- 200 a year, for a small ROV that works in sea water. The space inside floods and must not trap air.
- Job: cover the front of a dry tube of 55 mm radius, and carry an arm on each flank.
- Datum: the tube's axis; x aft, y to starboard, z up.
- Front joint, x = 14: outside radius 62.5. A ring's lip of 59.2 radius enters 3 mm.
- Rear joint, x = 100: outside radius 65, with a block 94 wide up to z = 65.5 and one 110 wide down to z = -55. Lips of 61.6 radius enter 3 mm.
- Four M3 screws enter a metal frame at x = 100, at y ±40.3, z 58 and y ±48.3, z -48.3. Each runs in a steel sleeve, 4.8 across and 3 long, with a flange 6 across and 0.8 thick under the screw's head.
- Each arm has 7.7 mm pegs at x 53 and 81, z -4. A screw from inside draws each peg against a backing plate, 32 mm high and 4 thick, that bears on the wall. Its leads need a 13 mm opening at x 67, z -4.5.
- A 10 mm wide fin stands over the centreline.
- Load: 48 N upward on an arm, at y = 163.

The flank must take 48 x (163 - 64) = 4,750 N mm from a lifted arm, while the hull's pressure stays in the tube. A 3.2 mm PC-ABS wall does this as one moulding, and 200 a year pay for the tool.

The round skin grows from 62.5 to 65 mm radius toward the rear, so the core draws out of the wide end. The corner blocks have 0.7 degrees of draft. They make room for the four screws outside the round hull and slope away forward.

Each screw has a 3 mm lug with a 4.76 mm hole, a press fit for its sleeve, so that the steel and not the plastic takes the screw's force. A widening counterbore lets the driver in from ahead.

The arms' holes lie across the mould's draw. They are drilled afterwards, 8 mm for the pegs and 13 mm for the leads, which saves slides. Two 2 mm vents at the top, 7 mm off centre, let air out beside the fin.

The model, in FreeCAD:

```python
"""Front shell."""

import math
import FreeCAD as App
import Part
from FreeCAD import Vector

HULL_R = 65
WALL = 3.2
DRAFT = 0.7
SHELL_DRILL = 12
NOSE_SEAM = 14
BAND_FROM = 100
NOSE_LINE = [(NOSE_SEAM, 62.5), (40, 63.7), (70, 64.5), (BAND_FROM, HULL_R)]
DECK = 65.5  # z of the flat on the back
# half width; z of root and crest; x of both
TOP_PAD, LOW_PAD = (47, 40, DECK, 72, 80), (55, -28, -55, 78, 86)
PAD_EDGE = 2
PAD_DEPTH = 35
LUGS = [(40.3, 58), (-40.3, 58), (-48.3, -48.3), (48.3, -48.3)]  # y, z of the screws that join the shells
LUG_GRIP, LUG_BOSS_R, LUG_BORE_D = 3, 4.8, 6.3  # shell under each screw's head, its boss and counterbore
LIMITER_D = 4.8
LIMITER_PRESS = 0.04
PEGS = [(53, -4), (81, -4)]  # x, z of the pegs
PEG_D = 8
CABLE_HOLE, CABLE_HOLE_D = (67, -4.5), 13  # x, z and size of the cable hole
FRONT_VENTS = [(60, y) for y in (-7, 7)]


def lean(length):
    """How far a moulded wall leans over that length."""
    return length * math.tan(math.radians(DRAFT))


def rounded_rectangle(centre, width, height, radius):
    """A wire square to the x axis: width along y, height along z."""
    corners = []
    for i, (sy, sz) in enumerate([(1, 1), (-1, 1), (-1, -1), (1, -1)]):
        middle = centre + Vector(0, sy * (width / 2 - radius), sz * (height / 2 - radius))
        angles = [math.radians(90 * i + turn) for turn in (0, 45, 90)]
        corners.append([middle + Vector(0, radius * math.cos(a), radius * math.sin(a)) for a in angles])
    edges = []
    for i, corner in enumerate(corners):
        edges.append(Part.Arc(*corner).toShape())
        edges.append(Part.LineSegment(corner[2], corners[(i + 1) % 4][0]).toShape())
    return Part.Wire(edges)


def drafted_block(y, z, width, height, radius, grow):
    """A rounded block from the rear joint's face into the shell; each side moves out by grow on the way."""
    near = rounded_rectangle(Vector(BAND_FROM, y, z), width, height, radius)
    far = rounded_rectangle(Vector(BAND_FROM - PAD_DEPTH, y, z), width + 2 * grow, height + 2 * grow, radius + grow)
    return Part.makeLoft([near, far], True, True)


def pad_body(pad, inset):
    """A corner block, from the rear joint's face into the shell."""
    half, root_z, crest_z, root_x, crest_x = pad
    body = drafted_block(0, (root_z + crest_z) / 2, 2 * (half - inset), abs(crest_z - root_z) - 2 * inset,
                         PAD_EDGE, -lean(PAD_DEPTH))
    # the sloping end, with its normal towards the nose
    normal = Vector(-abs(crest_z - root_z), 0, math.copysign(crest_x - root_x, crest_z - root_z))
    normal.normalize()
    end = Vector(root_x, 0, root_z) - normal * inset
    body = body.cut(Part.makeCylinder(150, 100, end, normal))
    rim = [e for e in body.Edges if all(abs((v.Point - end).dot(normal)) < 1e-4 for v in e.Vertexes)]
    return body.makeFillet(0.75 * PAD_EDGE, rim)


def nose_body(inset=0):
    """The round hull between the front and the rear joint; with an inset, the room inside it."""
    points = [Vector(x, 0, inset - r) for x, r in NOSE_LINE]
    curve = Part.BSplineCurve()
    curve.interpolate(points)
    closing = Part.makePolygon([points[-1], Vector(BAND_FROM, 0, 0), Vector(NOSE_SEAM, 0, 0), points[0]])
    profile = Part.Face(Part.Wire([curve.toShape()] + closing.Edges))
    return profile.revolve(Vector(0, 0, 0), Vector(1, 0, 0), 360)


def shell_room():
    """What the core leaves hollow in a shell: the hull and its pads, but for the four screws' bosses in the corners."""
    room = pad_body(TOP_PAD, WALL).fuse(pad_body(LOW_PAD, WALL))
    shift = 10 - LUG_BOSS_R
    for y, z in LUGS:
        boss = drafted_block(y + math.copysign(shift, y), z + math.copysign(shift, z), 20, 20,
                             LUG_BOSS_R, lean(PAD_DEPTH))
        room = room.cut(boss)
    return room.fuse(nose_body(WALL)).removeSplitter()


def front_moulding():
    shell = nose_body().multiFuse([pad_body(pad, 0) for pad in (TOP_PAD, LOW_PAD)]).removeSplitter()
    shell = shell.cut(shell_room())
    for y, z in LUGS:
        head = Vector(BAND_FROM - LUG_GRIP, y, z)
        shell = shell.cut(Part.makeCylinder((LIMITER_D - LIMITER_PRESS) / 2, LUG_GRIP, head, Vector(1, 0, 0)))
        shell = shell.cut(Part.makeCone(LUG_BORE_D / 2, LUG_BORE_D / 2 + lean(25), 25, head, Vector(-1, 0, 0)))
    return shell


def front_holes():
    """The holes through both flanks, square to the middle plane, and the vents in the back."""
    bores = [(peg, PEG_D) for peg in PEGS] + [(CABLE_HOLE, CABLE_HOLE_D)]
    reach = HULL_R + 5
    holes = [Part.makeCylinder(d / 2, 2 * reach, Vector(x, -reach, z), Vector(0, 1, 0)) for (x, z), d in bores]
    return holes + [Part.makeCylinder(1, SHELL_DRILL, Vector(x, y, DECK - SHELL_DRILL)) for x, y in FRONT_VENTS]


piece = front_moulding()
for hole in front_holes():
    piece = piece.cut(hole)

result = piece.removeSplitter()
Part.show(result)
```
